The flat outer wall of a mower's belt cover, facing anyone who stands behind the machine.

Positions are from the upper shaft's axis, along the line to the lower shaft 657 mm away, and square to it:
- A rim of 1.5 mm sheet is welded round its edge. The rim's outside is a teardrop with arcs of 153 mm radius, centred 12 mm beyond the upper shaft, and 126 mm about the lower shaft, joined by tangents.
- Three stand-offs with M8 threads carry it, at (205, 55 up), (470, 0) and (235, 75 down).
- The upper shaft's end stops 4 mm short of its inner face, the lower one's 5 mm.

It must not drum or bend onto the shafts. The shafts turn at 540 and 1,080 rpm, the mower's drums at 1,920. Outdoors, often taken off for the belts. 400 a year.

The stand-offs sit between the belts, so both ends of the plate hang free: about 370 mm at the large end and 313 mm at the small one. With only 4 mm to the nearer shaft's end, stiffness decides the thickness. I choose 2.5 mm DC01. Its bending stiffness is (2.5/1.5)³ = 4.6 times that of the 1.5 mm rim, and the plate still weighs only about 5 kg.

The outline is the rim's outer edge, so the two meet flush for welding and no lip is left to catch crop. It is cut flat by laser with no bends; the welded rim stiffens the edge.

Three 9 mm holes take the M8 bolts. The half millimetre of play all round absorbs the errors of welded stand-offs, so the cover goes back on easily.

The part in CadQuery (millimetres):

```python
"""Cover face."""

from math import hypot, sqrt
import cadquery as cq

CLEAR = {8: 9, 10: 11, 12: 13.5, 16: 17}  # ISO 273 clearance holes
INPUT_X = -625
AXIS_Z = 520
UPPER_Z = 724
CENTRES = hypot(INPUT_X, UPPER_Z - AXIS_Z)
COVER_R = 153
COVER_SMALL_R = 126
COVER_FACE_T = 2.5
COVER_AHEAD = 12  # the large end lies beyond the shaft, to leave the pulley room as the belts stretch
COVER_SCREWS = [(-205, 55), (-470, 0), (-235, -75)]


def teardrop(large, small, ahead=0):
    """Outline round two circles on the line of the pulleys' centres."""
    cos_lean = (large - small) / (CENTRES + ahead)
    sin_lean = sqrt(1 - cos_lean**2)
    ax, ay = ahead - large * cos_lean, large * sin_lean
    bx, by = -CENTRES - small * cos_lean, small * sin_lean
    return (
        cq.Workplane("XY")
        .moveTo(ax, ay)
        .threePointArc((ahead + large, 0), (ax, -ay))
        .lineTo(bx, -by)
        .threePointArc((-CENTRES - small, 0), (bx, by))
        .close()
    )


result = (
    teardrop(COVER_R, COVER_SMALL_R, COVER_AHEAD)
    .extrude(COVER_FACE_T)
    .faces(">Z")
    .workplane(origin=(0, 0, 0))
    .pushPoints(COVER_SCREWS)
    .hole(CLEAR[8])
)
```
